- **Job:** carries a skateboard's wheel axle, rocks 18° each way to steer, and slides along rails.
- **Datum:** middle of the axle; x along it, z parallel to the kingpin, away from the deck. The deck's normal leans 15° from z toward −y.
- **Axle:** steel tube 7.938 mm across, with grooves at x = ±62 (2 mm wide, 7.2 mm across) and knurls from 65 to 75. It must never move. Wheel washers bear at x = ±82.5.
- **Kingpin:** 9.525 mm, at y = −20, ending at z = 1.3. It must not be touched, and must stay 1 mm below the sliding surface.
- **Rubber springs on it:** 25 mm across, bearing at z = −19.5 from below; 24.5 mm, at z = −16.7 from above.
- **Over these:** a 22.5 mm washer and a nut from z = −6.5, turned by a 9/16 in socket.
- **Pivot:** an 11.9 mm ball at y = 25.8, z = −36.9, in a cup whose axis leans 35° from z, toward the axle.
- **Landing:** 1,000 N at x = ±95.
- 100,000 a year; light and cheap.

Beam, yoke and pivot leg in one piece, with an axle that may never move, call for a casting poured round the tube. The metal fills the grooves and knurls. Gravity die casting in A356 allows a T6 treatment; the crown is then milled and polished for sliding.

The beam is 10 mm in radius. At x = 53, 42 mm inside the load, it sees 1,000 × 42 / 785 = 54 MPa. It narrows to 8.4 mm at the ends.

Wings sweep down to the yoke, whose two seats are 0.2 mm wider than their springs and leave a 2.8 mm web. The web's 14 mm hole clears the kingpin by 2.2 mm a side. Reliefs beside the upper seat make room for the tilting washer.

A recess open to the top admits the socket; its back wall is 13 mm from the kingpin. The leg tapers from 15 mm to the 11.9 mm ball, and a web braces it. Seats draw at 5° and the recess's back wall at 2°.

The model, in CadQuery:

```python
"""Hanger."""

from math import cos, radians, sin, tan
import cadquery as cq

LEAN = 15
YOKE_UNDER = 12.7
YOKE_TOP = 22.2
LOWER_SEAT, UPPER_SEAT = 15, 17.8
BUSHING_D = 25
UPPER_BUSHING_D = 24.5
BUSHING_EDGE = 1
AXLE_L, AXLE_D = 231.8, 7.938
AXLE_THREAD, AXLE_TIP, NECK_D, NECK_L, NECK_CONE = 10.2, 0.7, 7.2, 1.4, 0.7
KEY_X = 62
KEY_W = 2
KEY_D = 7.2
AXLE_BACK, AXLE_UP = 20, 34.5  # from the kingpin, and along it
HANGER_W, BEAM_R, END_EDGE = 165, 10, 0.8
BEAM_ENDS = ((64, 9.9), (72, 9.8), (78, 9.3), (HANGER_W / 2, 8.4))  # x, radius
WING_X = (0, 10, 21, 31, 42, 53)
WINGS = (  # the (y, z) that draw out the section at each WING_X, from the top of the beam round its front
    ((-6, 9), (-6, 9), (-6, 9), (-6, 9), (-5.5, 9), (-5, 9)),  # shoulder
    ((-12.5, 3), (-12.5, 3), (-12.5, 3), (-11.5, 3.5), (-10, 5), (-8.5, 6.5)),  # slope
    ((-20, -9), (-20, -9), (-19, -9), (-17, -5), (-13, 0), (-10.5, 3)),  # foot
    ((-36, -11), (-33.5, -11.5), (-26, -11), (-19.5, -8.5), (-14.5, -3.5), (-11.3, 0)),  # brow
    ((-37, -14), (-34.5, -14.5), (-26.5, -14.5), (-20.2, -11.5), (-14.7, -6.5), (-11.2, -3)),  # rim
    ((-37.5, -20), (-35, -20), (-26.5, -19), (-20, -14.5), (-14.3, -9.5), (-10, -6.5)),  # lip
    ((-33, -27), (-30.5, -26), (-22.5, -22.5), (-16.5, -17), (-11.5, -13), (-7.5, -9.5)),  # keel
    ((-2, -27), (-5, -26), (-14.5, -22), (-12, -16), (-8, -12.5), (-4.5, -11)),  # heel
    ((-3, -10), (-5, -7), (-9, -5.5), (-8, -6), (-4, -7), (-1, -8)),  # hollow
    ((6, -10), (6, -7), (5, -7.5), (3.5, -7.5), (3, -7.5), (3, -8)),  # hollow
    ((14, -31), (11.5, -25), (8.5, -18), (7.5, -12), (6.5, -8.5), (6.5, -7.5)),  # web
    ((22, -32), (18, -25.5), (14, -17.5), (11.5, -11), (10, -6), (9.3, -4)),  # edge of the web
    ((10.5, -4), (10.5, -4), (10, -3), (10, -2), (10, -1), (10, 0)),  # back
)
RECESS_BACK, RECESS_DRAFT, RECESS_FLOOR, RECESS_EDGE, FLOOR_CROWN = -7, 2, 1, 0.8, 150
RECESS = ((-1.5, 33, 34), (3, 38.5, 31), (6, 40, 28), (10, 40.5, 26.5), (16, 41, 26.5), (24, 41.5, 27))  # height, width, length
SEAT_PLAY, SEAT_RISE, SEAT_DRAFT, YOKE_HOLE = 0.2, 5.5, 5, 14
RELIEF_BACK, RELIEF = 0.5, ((UPPER_SEAT, 27.5, 24), (23.2, 32, 24.9))  # from the kingpin; height, width, length
PAD_X, PAD_D, PAD_H, PAD_DRAFT = -72, 4, 0.4, 15
LEG_LEAN, LEG_L, LEG_START, LEG_ROOT_D, LEG_BLEND = 20, 45, 5, 15, 3
PIVOT_D, PIVOT_L = 11.9, 8.5


def axle_outside():
    end, r = AXLE_L / 2, AXLE_D / 2
    thread, neck = end - AXLE_THREAD, end - AXLE_THREAD - NECK_L
    half = [
        (end, 0), (end, r - AXLE_TIP), (end - AXLE_TIP, r), (thread + r - NECK_D / 2, r), (thread, NECK_D / 2),
        (neck, NECK_D / 2), (neck - NECK_CONE, r),
        # groove that keys the axle in the casting
        (KEY_X + KEY_W / 2, r), (KEY_X + KEY_W / 2, KEY_D / 2), (KEY_X - KEY_W / 2, KEY_D / 2), (KEY_X - KEY_W / 2, r),
    ]
    outline = half + [(-x, y) for x, y in reversed(half)]
    return cq.Workplane("XY").polyline(outline).close().revolve(360, (0, 0, 0), (1, 0, 0))


def hanger_section(x, radius, wing=()):
    """A round section of the beam, whose front and underside the points of a wing draw out."""
    count = 18
    step = radians(360 / count)
    reach = 3 * radius / (2 + cos(step))
    ring = [(reach * cos(k * step), reach * sin(k * step)) for k in range(1, count + 1 - len(wing))]
    poles = [cq.Vector(x, y, z) for y, z in (*ring, *wing)]
    # points and start tangent of the uniform cubic B-spline that has these poles
    points = [
        (poles[k] + poles[(k + 1) % count] * 4 + poles[(k + 2) % count]) * (1 / 6)
        for k in range(count)
    ]
    tangent = (poles[2] - poles[0]) * 0.5
    edge = cq.Edge.makeSpline(
        points,
        tangents=[tangent] + [None] * (count - 1),
        periodic=True,
        parameters=[float(k) for k in range(count + 1)],
        scale=False,
    )
    return cq.Wire.assembleEdges([edge])


def hanger_body():
    """Beam, wings and yoke in one loft."""
    rows = [(x, BEAM_R, wing) for x, wing in zip(WING_X, zip(*WINGS))] + list(BEAM_ENDS)
    sections = [hanger_section(-x, *rest) for x, *rest in rows[:0:-1]] + [hanger_section(*row) for row in rows]
    return cq.Workplane(obj=cq.Solid.makeLoft(sections))


def ellipse(width, length, y, z):
    return cq.Wire.makeEllipse(width / 2, length / 2, cq.Vector(0, y, z), cq.Vector(0, 0, 1), cq.Vector(1, 0, 0))


def nut_recess():
    sections = [
        ellipse(width, length, RECESS_BACK + rise * tan(radians(RECESS_DRAFT)) - length / 2, YOKE_TOP - AXLE_UP + rise)
        for rise, width, length in RECESS
    ]
    # the floor is highest in the middle, and falls away to both sides
    crown = (
        cq.Workplane("XZ")
        .center(0, YOKE_TOP - AXLE_UP - FLOOR_CROWN)
        .circle(FLOOR_CROWN)
        .extrude(HANGER_W, both=True)
    )
    recess = cq.Workplane(obj=cq.Solid.makeLoft(sections)).cut(crown)
    return recess.faces("%CYLINDER").edges().fillet(RECESS_FLOOR)


def washer_relief():
    """Room at both sides of the upper seat, into which the cup washer dips at full steer with the nut tight"""
    sections = [
        ellipse(width, length, RELIEF_BACK - AXLE_BACK, height - AXLE_UP)
        for height, width, length in RELIEF
    ]
    return cq.Workplane(obj=cq.Solid.makeLoft(sections)).faces("<Z").edges().fillet(BUSHING_EDGE)


def flared(radius, rise, draft, origin):
    """A round that starts at the origin and widens along its rise."""
    height = abs(rise)
    return cq.Workplane(
        obj=cq.Solid.makeCone(
            radius, radius + height * tan(radians(draft)), height, cq.Vector(*origin), cq.Vector(0, 0, rise / height)
        )
    )


hanger = hanger_body().cut(nut_recess())
# rim of the recess
hanger = (
    hanger.faces(cq.selectors.AreaNthSelector(-1))
    .edges()
    .filter(lambda e: e.Center().y < RECESS_BACK / 2)
    .fillet(RECESS_EDGE)
)
hanger = hanger.faces("|X").edges().fillet(END_EDGE)

# flat underside of the yoke
hanger = hanger.cut(
    cq.Workplane("XY", origin=(0, -AXLE_BACK, -AXLE_UP)).rect(HANGER_W, 2 * AXLE_BACK).extrude(YOKE_UNDER)
)

# pivot leg
ball_r = PIVOT_D / 2
leg = (
    cq.Workplane("XZ")
    .moveTo(0, -LEG_L - ball_r)
    .threePointArc((ball_r * sin(radians(45)), -LEG_L - ball_r * cos(radians(45))), (ball_r, -LEG_L))
    .lineTo(ball_r, PIVOT_L - LEG_L)
    .lineTo(LEG_ROOT_D / 2, -LEG_START)
    .lineTo(0, -LEG_START)
    .close()
    .revolve(360, (0, 0, 0), (0, 1, 0))
    .rotate((0, 0, 0), (1, 0, 0), LEAN + LEG_LEAN)
)
hanger = hanger.union(leg)
hanger = hanger.faces("%CONE").edges("%BSPLINE").fillet(LEG_BLEND)

# bushing seats, and the oversize hole in which the yoke rocks
for floor, d, rise in ((UPPER_SEAT, UPPER_BUSHING_D, SEAT_RISE), (LOWER_SEAT, BUSHING_D, -SEAT_RISE)):
    seat = flared((d + SEAT_PLAY) / 2, rise, SEAT_DRAFT, (0, -AXLE_BACK, floor - AXLE_UP))
    hanger = hanger.cut(seat.edges(cq.selectors.RadiusNthSelector(0)).fillet(BUSHING_EDGE))
hanger = hanger.cut(
    flared(YOKE_HOLE / 2, UPPER_SEAT - LOWER_SEAT, SEAT_DRAFT, (0, -AXLE_BACK, LOWER_SEAT - AXLE_UP))
)
hanger = hanger.cut(washer_relief())

# small pad under the left end
hanger = hanger.union(flared(PAD_D / 2, PAD_D / 2, PAD_DRAFT, (PAD_X, 0, -BEAM_R - PAD_H)))
hanger = hanger.cut(axle_outside())

result = hanger
```
